- One half of the hollow grip between the two handle arms of a pool robot. The grip is held by hand and also floats the handle upright.
- Datum: the middle of the grip, on the line between the arms' end centres, in the joint plane with the other half. x runs along the grip, y away from the robot.
- Arms: flat faces at x = ±184. Each has two M4 screws at y = ±9 and a pilot 4 mm across and 2.5 mm high at y = 0, all centred on the joint plane. The nuts are 7 mm across flats.
- Other half: three 3.5 mm tapping screws come from it at (-172, -7), (0, 33) and (172, -7) and reach 9.3 mm in. It has recesses of 6.9 mm round them.
- Inside: two rigid foam floats, 0.33 litre together, shared by both halves.
- Load: 200 N along y at the middle.
- No trapped air. Sun, chlorine. 20,000 a year.

A hand wants a slim bar and the floats want volume, so the section changes along the length. The middle is a bar 31 mm deep and 18 mm high in this half. Toward the ends it grows into boxes 29 mm high. The whole grip arches away from the robot to make room for the hand.

It is ASA with 2.6 mm walls, moulded in two halves because a closed hollow can't be drawn. The load lies in the joint plane, so the halves bend side by side. Together they see 200 x 368 / 4 = 18.4 N m, about 10 MPa.

Ribs at x = ±11 and ±162 hold the floats. Pockets 7.3 mm wide keep the arms' nuts from turning. They are some 26 mm deep, and in an empty one a nut would sink at least 9 mm below the joint plane, where its screw misses it. So each pocket has a rib, 1.6 mm thick at its root, along x at y = ±9, that ends 4.2 mm short of the joint plane; the nut's corner, 4.04 mm from its middle, rests on it. With this half below, the nuts wait in line for their screws. The other half's designer is asked for the same ribs, so that they also stay there when the grip is turned over before its arms are on. Spigots of 6.7 mm round the three pilot holes line up the halves. Half-round notches of 3 mm at both ends and near the crest let water in and air out.

The part in build123d (millimetres):

```python
"""Lower grip."""

import functools
import math
from build123d import *

WALL = 2.6  # large mouldings
DRAFT = 1.0
LEAST_DRAFT = 0.6  # bores, ribs and deep walls
PILOT = {2.9: 2.3, 3.5: 2.8, 4.2: 3.3}  # cored holes for tapping screws
ARM_Y = 190
COLLAR_H = 6
GRIP_HALF, GRIP_DEEP, GRIP_ARCH, GRIP_INNER_ARCH, GRIP_NUT_APART = ARM_Y - COLLAR_H, 27, 17, 38, 18
FLOAT_HALF, BAR_HALF, BAR_DEEP = 29, 18, 31  # half thickness of the float boxes and of the bar; depth of the bar
FLOAT_FROM, BAR_TO = 118, 58
GRIP_SCREWS, GRIP_SEAT, GRIP_PILOTS = [(-172, -7), (0, 33), (172, -7)], 3.7, (26, 15.4, 26)
FOAM_FROM = 11
FOAM_TO = 162
FLOOD_D = 3
NEAR = Plane.XZ  # x along the grip, y up from the joint plane, z toward the robot
FRONT = Plane.YZ  # x away from the robot, y up from the joint plane, z along the grip
CUT = Mode.SUBTRACT


def lean(height, degrees=DRAFT):
    return abs(height) * math.tan(math.radians(degrees))


def drafted(outline, z0, z1, degrees=DRAFT):
    """An outline, true at z0, drawn out to z1 and narrowing on the way."""
    plane = Plane.XY.offset(z0)
    with BuildPart() as block:
        extrude(plane * outline, abs(z1 - z0), dir=(0, 0, z1 - z0))
        if degrees:
            draft(block.faces().sort_by(Axis.Z)[1:-1], plane, degrees if z1 > z0 else -degrees)
    return block.part


def pad(x0, x1, y0, y1, z0, z1, r=0, draft=DRAFT, on=Plane.XY):
    """A block that has these sides at z0 and narrows toward z1."""
    with BuildSketch() as outline, Locations(((x0 + x1) / 2, (y0 + y1) / 2)):
        if r:
            RectangleRounded(abs(x1 - x0), abs(y1 - y0), r)
        else:
            Rectangle(abs(x1 - x0), abs(y1 - y0))
    return on.location * drafted(outline.sketch, z0, z1, draft)


def boss(x, y, z0, z1, d, draft=DRAFT, on=Plane.XY, mouth=0, long=0):
    """A drafted round boss or core pin, d across at z0, that narrows toward z1. mouth: a lead-in at z0; long: drawn out along x."""
    way = math.copysign(1, z1 - z0)
    steps = [(z0, d + 2 * mouth), (z0 + way * mouth, d)] if mouth else [(z0, d)]
    steps.append((z1, d - 2 * lean(z1 - z0, draft)))
    with BuildPart() as pin:
        if long:
            for z, across in steps:
                with BuildSketch(Plane.XY.offset(z)):
                    SlotCenterToCenter(long, across)
            loft(ruled=True)
        else:
            with BuildSketch(Plane.XZ):
                Polygon((0, z0), *[(across / 2, z) for z, across in steps], (0, z1), align=None)
            revolve(axis=Axis.Z)
    return on.location * Pos(x, y) * pin.part


def slab(points, half, on=NEAR):
    """An outline drawn out to both sides of a plane."""
    with BuildPart() as prism:
        with BuildSketch(on):
            Polygon(*points, align=None)
        extrude(amount=half, both=True)
    return prism.part


def grip_section(x, inset):
    """Half the section of the grip at x: a float box at each end, a slim bar between them."""
    t = min(max((abs(x) - BAR_TO) / (FLOAT_FROM - BAR_TO), 0), 1)
    t = t * t * (3 - 2 * t)
    arch = GRIP_ARCH * (1 - (x / GRIP_HALF) ** 2)
    outer = GRIP_DEEP + arch - inset
    inner = t * (arch * GRIP_INNER_ARCH / GRIP_ARCH - GRIP_DEEP) + (1 - t) * (GRIP_DEEP + arch - BAR_DEEP) + inset * (1 + t * (1 - t))
    high, bevel = BAR_HALF + t * (FLOAT_HALF - BAR_HALF) - inset, 9 + 3 * t - 0.6 * inset
    foot, slant = -bool(inset), lean(high, 2)
    with BuildSketch(Plane.YZ.offset(x)) as section:
        Polygon((inner, foot), (outer, foot), (outer - slant, high - bevel), (outer - slant - bevel, high), (inner + slant + bevel, high), (inner + slant, high - bevel), align=None)
        fillet([v for v in section.vertices() if v.Y > 1], 7 - inset)
    return section.sketch


@functools.cache
def grip_body(inset):
    half = GRIP_HALF + 2
    with BuildPart() as body:
        loft([grip_section(half * (k / 14 - 1), inset) for k in range(29)])
        end = GRIP_HALF - inset * 1.15
        add(slab([(-end, -3), (end, -3), (end - 0.05, 0), (end - 0.6, 30), (0.6 - end, 30), (0.05 - end, 0)], 80) if inset else slab([(-end, -3), (end, -3), (end, 0), (end - 0.35, 30), (0.35 - end, 30), (-end, 0)], 80), mode=Mode.INTERSECT)
    return body.part


def grip_notches():
    """Each end wall lets two screws and the arm's pilot through. The grip floods beside its end screws, and the air leaves at its crest."""
    notches = ((-GRIP_NUT_APART / 2, 4.5, 8.5), (0, 4.2, 4), (GRIP_NUT_APART / 2, 4.5, 8.5))
    floods = ((FOAM_TO + 5, -GRIP_DEEP, -16), (FOAM_FROM - 4, GRIP_DEEP + GRIP_ARCH + 2, GRIP_DEEP + GRIP_ARCH - 4))
    ends = [boss(y, 0, s * (GRIP_HALF + 1), s * (GRIP_HALF - deep), d, 0, on=FRONT) for s in (-1, 1) for y, d, deep in notches]
    return ends + [boss(s * x, 0, -y0, -y1, FLOOD_D, 0, on=NEAR) for s in (-1, 1) for x, y0, y1 in floods]


upper = False

nut_x, high = GRIP_HALF - 3, FLOAT_HALF
with BuildPart() as inside:
    for s in (-1, 1):
        add([pad(s * x, s * (x + way * 1.9), -40, 60, high, 4, draft=LEAST_DRAFT) for x, way in ((FOAM_FROM, -1), (FOAM_TO, 1))])  # ribs at both ends of the float
        for y in (-GRIP_NUT_APART / 2, GRIP_NUT_APART / 2):  # pockets for M4 nuts
            add(pad(s * (nut_x - 5.6), s * (nut_x + 1), y - 5.6, y + 5.6, high, 0.2, draft=LEAST_DRAFT) - pad(s * (nut_x - 3.6), s * (nut_x + 2), y - 3.65, y + 3.65, 0, high - 2, draft=LEAST_DRAFT))
            add(pad(s * (nut_x - 4.2), s * (nut_x + 0.6), y - 0.8, y + 0.8, high, 4.2, draft=LEAST_DRAFT))  # the nut's corner rests on this rib
    for x, y in GRIP_SCREWS:
        add(boss(x, y, high, 0, 11.6 if upper else 7.8))
        if x and not upper:  # tied to the wall of the nut's pocket
            add(pad(x, math.copysign(nut_x - 4.6, x), y - 3.3, y + 3.3, high, 0.2, draft=LEAST_DRAFT))
with BuildPart() as half:
    add(grip_body(0))
    add(grip_body(WALL) - inside.part, mode=CUT)
    if upper:
        holes = [hole for x, y in GRIP_SCREWS for hole in (boss(x, y, high + 1, GRIP_SEAT, 7.8), boss(x, y, -1, 5, 3.9), boss(x, y, 0, 1.5, 6.9, mouth=0.3))]
    else:
        add([boss(x, y, 0.5, -1.5, 6.7) for x, y in GRIP_SCREWS])  # spigots
        holes = [boss(x, y, -1.5, deep, PILOT[3.5] + 0.1, LEAST_DRAFT, mouth=0.4) for (x, y), deep in zip(GRIP_SCREWS, GRIP_PILOTS)]
    add(holes + grip_notches(), mode=CUT)

result = half.part
```
